The positive pole of a drive's DC link, at up to 800 V, has to be brought out to an M10 terminal stud for a brake resistor that draws 114 A. From the stud's seat, the link's own M6 stud stands 54 mm further up and its face lies 35.5 mm further back, with no sideways offset. Between the two lies an earthed steel plate with an opening that starts 27 mm and ends 73 mm above the M10 stud and reaches 19 mm to the right of its axis, while the negative pole's 20 mm bar runs parallel 31.5 mm to the left. At least 8 mm of air is wanted all round, in 2,000 drives a year.

Both studs are in line, so a straight strip with one step does the job. It is 20 × 3 mm copper, which at 114 A carries 1.9 A/mm².

The step has to pass the earthed plate's opening in free air. I put its near face 36 mm above the M10 stud, 9 mm inside the opening's lower edge. The foot ends at 65 mm, 8 mm short of the upper edge. At 20 mm wide the strip keeps 9 mm to the right-hand edge and 11.5 mm to the negative bar.

Between the step's bend and the 6.6 mm hole there is still room for a 14 mm conical washer to lie flat. The other hole is 10.5 mm, for the terminal stud. The strip is laser cut and bent twice, with an inside radius of one thickness, then deburred and tinned for clean bolted contacts.

The model, in FreeCAD:

```python
"""Plus link, lying on its back: Y is up in the drive, and Z points to the front."""

import FreeCAD as App
import Part
from FreeCAD import Vector

CLEAR = {3: 3.4, 4: 4.5, 5: 5.5, 6: 6.6, 8: 9, 10: 10.5}
SHEET = 1.5
DUCT = 135  # depth of the air duct; the heat sink's face lies here
BAY = DUCT + SHEET  # back of the sealed compartment
MODULE_HEIGHT = 30
BUS = DUCT + MODULE_HEIGHT  # level of every module, capacitor and choke terminal
BAR = 3
BAR_WIDTH = 20
LINK = 2.5
FILM = 0.5
PLUS_LEVEL = BUS + LINK + FILM
LINK_TOP = PLUS_LEVEL + LINK
TERMINAL_Z = 195
SPACER = 50
SHELF_SHEET = 2.5
SHELF = BAY + SPACER  # underside of the terminal plate
SHELF_TOP = SHELF + SHELF_SHEET
BLOCK_HEIGHT = 17
MOTOR_LEVEL = SHELF_TOP + BLOCK_HEIGHT
BAR_END = TERMINAL_Z - 12
DC_STEP, DC_STUD_Z = 231, 249


def edges_at(shape, points):
    """Edges whose centres lie at the given points."""
    return [e for e in shape.Edges
            if any(e.CenterOfMass.distanceToPoint(p) < 1e-4 for p in points)]


# The bar's origin lies under its first hole.
start = BAR_END - TERMINAL_Z
step = DC_STEP - TERMINAL_Z
stud = DC_STUD_Z - TERMINAL_Z
end = stud + 11
low = LINK_TOP - MOTOR_LEVEL

# Section of the bent bar, in (y, z)
section = [(start, 0), (step, 0), (step, low), (end, low),
           (end, low + BAR), (step + BAR, low + BAR), (step + BAR, BAR), (start, BAR)]
points = [Vector(-BAR_WIDTH / 2, y, z) for y, z in section]
profile = Part.Face(Part.makePolygon(points + points[:1]))
bar = profile.extrude(Vector(BAR_WIDTH, 0, 0))

# Rounded corners at both ends: the only edges as short as the bar is thick
bar = bar.makeFillet(2, [e for e in bar.Edges if abs(e.Length - BAR) < 1e-6])

# Bends, inside and outside
inside = [Vector(0, step, 0), Vector(0, step + BAR, low + BAR)]
outside = [Vector(0, step + BAR, BAR), Vector(0, step, low)]
bar = bar.makeFillet(BAR, edges_at(bar, inside))
bar = bar.makeFillet(2 * BAR, edges_at(bar, outside))

# Holes for the M10 terminal stud and the link's M6 stud
for y, z, diameter in [(0, 0, CLEAR[10]), (stud, low, CLEAR[6])]:
    bar = bar.cut(Part.makeCylinder(diameter / 2, BAR + 2, Vector(0, y, z - 1)))

result = bar
Part.show(result)
```
